Each loose tooth of a motor's core needs a piece on its rear end that insulates the coil's turns and carries its two terminals. r is measured from the motor's axis along the tooth, y from the tooth's middle, z from the core's end.
- Tooth: 3.6 mm wide, with a shoe that starts at the core's 33 mm bore, is 6.7 mm wide at r = 16.7 and narrows to the tooth at r = 17.5; yoke from r = 24.7 to 27.5, with a slot 2.2 mm across by 1 mm at r = 26; next tooth at 30°.
- Slot liners: 0.2 mm, on both flanks, standing 2.3 mm out.
- Coil: 0.65 mm wire between r = 17.5 and 24.7, centre of its top turn at z = 6.8; it starts at the yoke, at y = 2.36.
- Pins: 0.7 mm, knurled to 0.78, at r = 25.6, y = ±3.4, feet at z = 1.3.
- Circuit board: 1.2 mm thick, resting at z = 7.5, with a 1.4 mm hole at r = 25.7.
- Rotor: 32 mm across.
- Up to 130 °C near live wire; 720,000 a year.

Heat, live wire and soldered pins call for a flame-retardant, glass-filled plastic, so it is injection moulded in PBT-GF30 V0.

The wire turns over a saddle as wide as the tooth, 3.1 mm high with 0.6 mm corners. The liners lap along its sides, so no iron edge is left bare. An inner lip 5.8 mm high and an outer wall 4.6 mm high hold the turns in.

The wall is 11.6 mm wide. Tooth pitch there is 2 × 24.7 × tan 15° = 13.2 mm, which leaves 1.6 mm to the next piece. Its middle rises to 7.5 mm, backing the coil's top turn and carrying the board. A pointed 1.2 mm peg on it guides the board on.

An oblong peg below, 2.1 × 0.9 mm, stops the piece from turning on the tooth. The pin holes are 0.7 mm, so only the knurl cuts in. A 0.75 mm groove in the wall leads the coil's first wire out behind the turns.

The model, in FreeCAD:

```python
"""Terminal insulator. It takes two pins, leads the coil's start out through a groove, and pilots the circuit board (RING in the names) with a pointed peg.
X is the brief's r."""

import FreeCAD as App
import Part
from FreeCAD import Vector
from math import radians, tan

RECESS = 10
STATOR_BORE, TOOTH_W, TOOTH_NECK = 33, 3.6, 17.5
SLOT_BACK = 24.7
PEG_R, PEG_SLOT, PEG_PLAY, PEG_L = 26, (2.2, 1), 0.1, 1.5
LINER_T = 0.2
LINER_OUT = 2.3
LINER_PLAY = 0.03
SADDLE_CORNER, LIP_W, LIP_H = 0.6, 5.6, 5.8
WALL_R, WALL_W, WALL_H, REST_W, REST_H = 26.7, 11.6, 4.6, 2.6, 7.5  # the outer wall, and its middle, on which the circuit board rests
RING_PEG_R, RING_PEG_D, RING_PEG_H = 25.7, 1.2, 2.2
PIN_AT = (25.6, 3.4)
PIN_D = 0.7
PIN_FOOT = 1.3
WIRE = 0.6
WIRE_PITCH = 0.65
RING_T = 1.2


def mirrored(points):
    return [(x, -y) for x, y in points[::-1]]


def rectangle(x1, x2, width):
    return [(x1, -width / 2), (x2, -width / 2), (x2, width / 2), (x1, width / 2)]


def drafted(points, z, height, angle):
    """A prism whose walls lean in by angle; points run anticlockwise."""
    inset = height * tan(radians(angle))
    foot, top = [Vector(x, y, z) for x, y in points], []
    for before, p, after in zip(foot[-1:] + foot, foot, foot[1:] + foot[:1]):
        a, b = (p - before).normalize(), (after - p).normalize()
        top.append(p + Vector(-a.y - b.y, a.x + b.x, 0) * (inset / (1 + a.dot(b))) + Vector(0, 0, height))
    return Part.makeLoft([Part.makePolygon(c + c[:1]) for c in (foot, top)], True, True)


def outer_wall(width):
    block = drafted(rectangle(SLOT_BACK, SLOT_BACK + RECESS, width), 0, WALL_H, 0.6)
    cone = Part.makeCone(WALL_R, WALL_R - WALL_H * tan(radians(0.6)), WALL_H)
    # the cone's seam is turned to the side away from the wall
    return block.common(cone.rotated(Vector(0, 0, 0), Vector(0, 0, 1), 180))


def peg_outline(z, inset):
    r = (PEG_SLOT[1] - PEG_PLAY) / 2 - inset
    y = (PEG_SLOT[0] - PEG_SLOT[1]) / 2
    a, b = Vector(PEG_R + r, -y, z), Vector(PEG_R + r, y, z)
    c, d = Vector(PEG_R - r, y, z), Vector(PEG_R - r, -y, z)
    return Part.Wire([
        Part.LineSegment(a, b).toShape(),
        Part.Arc(b, Vector(PEG_R, y + r, z), c).toShape(),
        Part.LineSegment(c, d).toShape(),
        Part.Arc(d, Vector(PEG_R, -y - r, z), a).toShape(),
    ])


def insulator(rest):
    """A saddle, over which the coil turns and along which both liners lap, between a lip and a wall; an oblong peg sets it on the tooth."""
    half, top, front = TOOTH_W / 2, LINER_OUT + SADDLE_CORNER + LINER_T, STATOR_BORE / 2 + 0.1
    lip = [(front, 1), (front - 0.25, LIP_W / 2), (TOOTH_NECK - 0.55, LIP_W / 2), (TOOTH_NECK, half + 0.05)]

    profile = [Vector(front + 0.3, y, z) for y, z in [(-half, 0), (half, 0), (half - 0.03, top), (0.03 - half, top)]]
    saddle = Part.Face(Part.makePolygon(profile + profile[:1])).extrude(Vector(SLOT_BACK - front, 0, 0))
    corners = [e for e in saddle.Edges if e.CenterOfMass.z > top - 0.01 and e.BoundBox.XLength > 1]
    saddle = saddle.makeFillet(SADDLE_CORNER, corners)

    return saddle.multiFuse([
        drafted(mirrored(lip)[::-1] + lip[::-1], 0, LIP_H, 0.6),
        outer_wall(WALL_W),
        drafted(rectangle(SLOT_BACK + 0.1, WALL_R - 0.1, REST_W), WALL_H, rest - WALL_H, 1),
        Part.makeLoft([peg_outline(-PEG_L, PEG_L * tan(radians(4))), peg_outline(0, 0)], True, True),
    ]).removeSplitter()


PINS = {"start": PIN_AT, "end": (PIN_AT[0], -PIN_AT[1])}
FIRST_PLACE_Y = TOOTH_W / 2 + LINER_PLAY + LINER_T + WIRE_PITCH / 2

part = insulator(REST_H).multiFuse([
    Part.makeCone(RING_PEG_D / 2 + 0.03, RING_PEG_D / 2, RING_T, Vector(RING_PEG_R, 0, REST_H)),
    Part.makeCone(RING_PEG_D / 2, RING_PEG_D / 4, RING_PEG_H - RING_T, Vector(RING_PEG_R, 0, REST_H + RING_T)),
]).removeSplitter()
for x, y in PINS.values():
    part = part.cut(Part.makeCylinder(PIN_D / 2, WALL_H - PIN_FOOT, Vector(x, y, PIN_FOOT)))
groove_w = WIRE_PITCH + 0.1
part = part.cut(Part.makeBox(2 * WIRE, groove_w, WALL_H, Vector(SLOT_BACK - WIRE, FIRST_PLACE_Y - groove_w / 2, LINER_OUT + LINER_T)))

result = part
Part.show(result)
```
